- Drives the forearm of a palletizing robot through a rod, and carries its counterweight. One per robot, 60 a year.
- Datum: the shoulder axis; x along the crank, z along the axis.
- Reducer output at z = 225: pilot 144, eighteen M16 on a 190 circle, 14.4 kN m at peak.
- Ball bearing 100 x 150 x 24 on the lower arm, from z = 140. Its outer ring must float 1.5 mm.
- Rod pin at x = 380, 60 mm in diameter, with a flange held by four M8 on an 80 circle. The rod runs in the plane z = 104 and pulls with up to 116 kN, 19° off the crank's line.
- Counterweight, roughly 180 kg: four M20, 140 x 170 apart about (665, -40), seated at z = 195.
- Two fixed pads, about 180 mm from the axis at z = 188, stop it 2° past each end of its swing of 135.5°.
- Mastering: with the crank level, a 10 mm pin goes right through a reamed hole at (-95, -142), parallel to the axis, and into the turret.

The rod pulls 66 mm beside the crank's own plane, and that offset matters more than the drive torque. Of 116 kN, 110 run along the crank and bend it sideways with 7.2 kN m. Beside the pin's lug the web is about 140 mm wide and 46 thick: 147 MPa, about 180 with the other loads. Ductile iron bears that at a peak; grey iron would be close to breaking.

It is a sand casting that parts at mid-thickness, with 1.5° of draft. The web narrows from the hub to the lug, then runs on to a flat paddle for the counterweight.

The hub is bored from the arm's side: 150 mm for the bearing, 25.5 deep for the float, then 144 for the reducer's pilot.

The lug is 58 mm thick and bored through, so that the pin is pressed in from behind and its flange takes the pull-out. Two dogs on the hub serve as end stops. Their draft starts at the parting, z = 170, with a radius of 32.5 mm there and 32 at the middle of the pads. If it started at their own mid-height, z = 188.5, they would catch in the sand by 0.5 mm a side.

The model, in FreeCAD:

```python
"""Crank."""

import math

import FreeCAD as App
import Part
from FreeCAD import Vector

stock = 3  # on the machined faces of castings
draft = 1.5
edge_break = 0.6  # at 45 degrees
pitches = {4: 0.7, 5: 0.8, 6: 1, 8: 1.25, 10: 1.5, 12: 1.75, 16: 2, 20: 2.5, 24: 3}
clearance = {4: 4.5, 5: 5.5, 6: 6.6, 8: 9, 10: 11, 12: 13.5, 16: 17.5, 20: 22, 24: 26}
counterbore = {4: 8, 5: 10, 6: 11, 8: 15, 10: 18, 12: 20, 16: 26, 20: 33}
tooling_d = 8  # holes by which large pieces are held for milling
crank_length = 380
forearm_swing = (-120, 15.5)
crank_swing = tuple(angle + 180 for angle in forearm_swing)
dog_reach, dog_r, dog_span, dog_angle, dog_overrun = 180, 32, (163, 214), 27, 2  # dog_angle: from the plumb line, as it meets its pad
master_d = 10
crank_master = (56.25, 180)
arm_reducer_circle = 342
hub_d, hub_pilot, hub_face, hub_circle, hub_bolts = 252, 144, 225, 190, 18
hub_bearing_outside, hub_bearing_width = 150, 24
hub_float = 1.5  # the bearing's outer ring is free to slide in the crank, so that only the reducers locate the two links
drive_pin_d = 60
drive_pin_circle = 80
drive_lug_d = 112
drive_lug_t = 58
crank_span, crank_hub_z, drive_lug_z = (145, 195), 140, 136
paddle_at, paddle, paddle_bolts = (665, -40), (200, 230), (140, 170)


def polar(r, angle, about=(0, 0)):
    return about[0] + r * math.cos(math.radians(angle)), about[1] + r * math.sin(math.radians(angle))


def ring(d, count, start=0, about=(0, 0)):
    return [polar(d / 2, start + k * 360 / count, about) for k in range(count)]


def grid(dx, dy, about=(0, 0)):
    return [(about[0] + x, about[1] + y) for x in (-dx / 2, dx / 2) for y in (-dy / 2, dy / 2)]


def turned(profile, at=(0, 0)):
    """A solid of revolution from points (r, z), about a vertical axis."""
    points = [Vector(at[0], at[1] + r, z) for r, z in profile]
    face = Part.Face(Part.makePolygon(points + points[:1]))
    return face.revolve(Vector(at[0], at[1], 0), Vector(0, 0, 1), 360)


def rod(d, z0, z1, at=(0, 0)):
    return Part.makeCylinder(d / 2, z1 - z0, Vector(at[0], at[1], z0))


def tap_drill(d, depth):
    """Diameter and full depth of the hole under a thread."""
    return round(d - pitches[d] - 0.01, 1), depth + 2 * pitches[d]


def drill_point(d):
    return d / 2 / math.tan(math.radians(59))


def blind_threads(points, z, d, depth):
    """Threads of that depth that go down from z, with the holes under them."""
    core, deep = tap_drill(d, depth)
    profile = [
        (0, z),
        (d / 2, z),
        (d / 2, z - depth),
        (core / 2, z - depth),
        (core / 2, z - deep),
        (0, z - deep - drill_point(core)),
    ]
    return [turned(profile, at) for at in points]


def boss(d, z0, z1, parting, at=(0, 0)):
    """A round boss that is widest at the parting."""
    lean = math.tan(math.radians(draft))
    low, high = (d / 2 - abs(z - parting) * lean for z in (z0, z1))
    return turned([(0, z0), (low, z0), (d / 2, parting), (high, z1), (0, z1)], at)


def belt_outline(circles, less=0.0):
    """The outline of a belt round circles (x, y, r), given anticlockwise."""
    runs = []
    for (x0, y0, r0), (x1, y1, r1) in zip(circles, circles[1:] + circles[:1]):
        normal = math.degrees(math.atan2(y1 - y0, x1 - x0) - math.acos((r0 - r1) / math.hypot(x1 - x0, y1 - y0)))
        runs.append((normal, Vector(*polar(r0 - less, normal, (x0, y0)), 0), Vector(*polar(r1 - less, normal, (x1, y1)), 0)))
    edges = []
    for (x, y, r), before, after in zip(circles, [runs[-1]] + runs, runs):
        middle = before[0] + (after[0] - before[0]) % 360 / 2
        edges.append(Part.Arc(before[2], Vector(*polar(r - less, middle, (x, y)), 0), after[1]).toShape())
        edges.append(Part.LineSegment(after[1], after[2]).toShape())
    return Part.Wire(edges)


def web(circles, z0, z1, parting=None):
    """A cast plate round circles, with broken edges, and draft from the parting; without one, from its middle plane."""
    edge, widest = 4, (z0 + z1) / 2 if parting is None else parting
    low, high = (abs(z - widest) * math.tan(math.radians(draft)) for z in (z0, z1))
    levels = ((z0, low + edge), (z0 + edge, low), (widest, 0), (z1 - edge, high), (z1, high + edge))
    return Part.makeLoft([belt_outline(circles, less).translated(Vector(0, 0, z)) for z, less in levels], True, True)


def stop_dogs(swing, parting):
    """The two dogs on the hub of a link."""
    r = dog_r + abs(sum(dog_span) / 2 - parting) * math.tan(math.radians(draft))  # at the parting; dog_r is left at the middle of the pads
    angles = (270 + dog_angle + dog_overrun - swing[0], 270 - dog_angle - dog_overrun - swing[1])
    return [web([(*polar(dog_reach / 2, angle), r), (*polar(dog_reach, angle), r)], *dog_span, parting=parting) for angle in angles]


z0, z1 = crank_span
parting = (z0 + z1) / 2
lug_at = (crank_length, 0)
lug_top = drive_lug_z + drive_lug_t

# Casting
arm = web([(0, 0, 112), (crank_length, 0, 62)], z0 + 2, z1 - 2)
neck = web([(crank_length, 0, 58), (paddle_at[0] - 20, paddle_at[1], 92)], z0 + 3, z1 - 3)
corners = grid(paddle[0] - 60, paddle[1] - 60, about=paddle_at)
pad = web([(*corners[k], 32) for k in (0, 2, 3, 1)], z0, z1 + stock)
hub = boss(hub_d + 2, crank_hub_z, hub_face, parting)
lug = boss(drive_lug_d, drive_lug_z, lug_top, parting, lug_at)
casting = arm.multiFuse([neck, pad, hub, lug] + stop_dogs(crank_swing, parting)).removeSplitter()

# Face of the paddle
paddle_face = Part.makeBox(
    paddle[0] + 20,
    paddle[1] + 20,
    stock + 1,
    Vector(paddle_at[0] - paddle[0] / 2 - 10, paddle_at[1] - paddle[1] / 2 - 10, z1),
)

# Bearing seat and pilot bore of the hub, with broken edges
seat_r, pilot_r = hub_bearing_outside / 2, hub_pilot / 2
shoulder = crank_hub_z + hub_bearing_width + hub_float
hub_bore = turned([
    (0, crank_hub_z - 0.5),
    (seat_r + edge_break + 0.5, crank_hub_z - 0.5),
    (seat_r, crank_hub_z + edge_break),
    (seat_r, shoulder),
    (pilot_r + edge_break, shoulder),
    (pilot_r, shoulder + edge_break),
    (pilot_r, hub_face + 1),
    (0, hub_face + 1),
])

# A drive pin is pressed right through its lug
pin_r = drive_pin_d / 2
pin_bore = turned([
    (0, drive_lug_z - 0.5),
    (pin_r + edge_break + 0.5, drive_lug_z - 0.5),
    (pin_r, drive_lug_z + edge_break),
    (pin_r, lug_top + 1),
    (0, lug_top + 1),
], lug_at)

piece = casting.cut(paddle_face).cut(hub_bore).cut(pin_bore)

# Holes
threads = blind_threads(ring(hub_circle, hub_bolts), hub_face, 16, 30)
threads += blind_threads(ring(drive_pin_circle, 4, 45, lug_at), lug_top, 8, 16)
master = rod(master_d, *dog_span, polar(arm_reducer_circle / 2, crank_master[0] - crank_master[1]))
tooling = [rod(tooling_d, z0, z1, at) for at in [(175, -62), (175, 62), (290, 0), (490, -16)]]
piece = piece.cut(threads + [master] + tooling)

# Clearance holes with counterbores for socket screws
paddle_points = grid(*paddle_bolts, about=paddle_at)
piece = piece.cut([rod(clearance[20], z0, z1, at) for at in paddle_points])
piece = piece.cut([rod(counterbore[20], z0, z0 + 21, at) for at in paddle_points])

result = piece
Part.show(result)
```
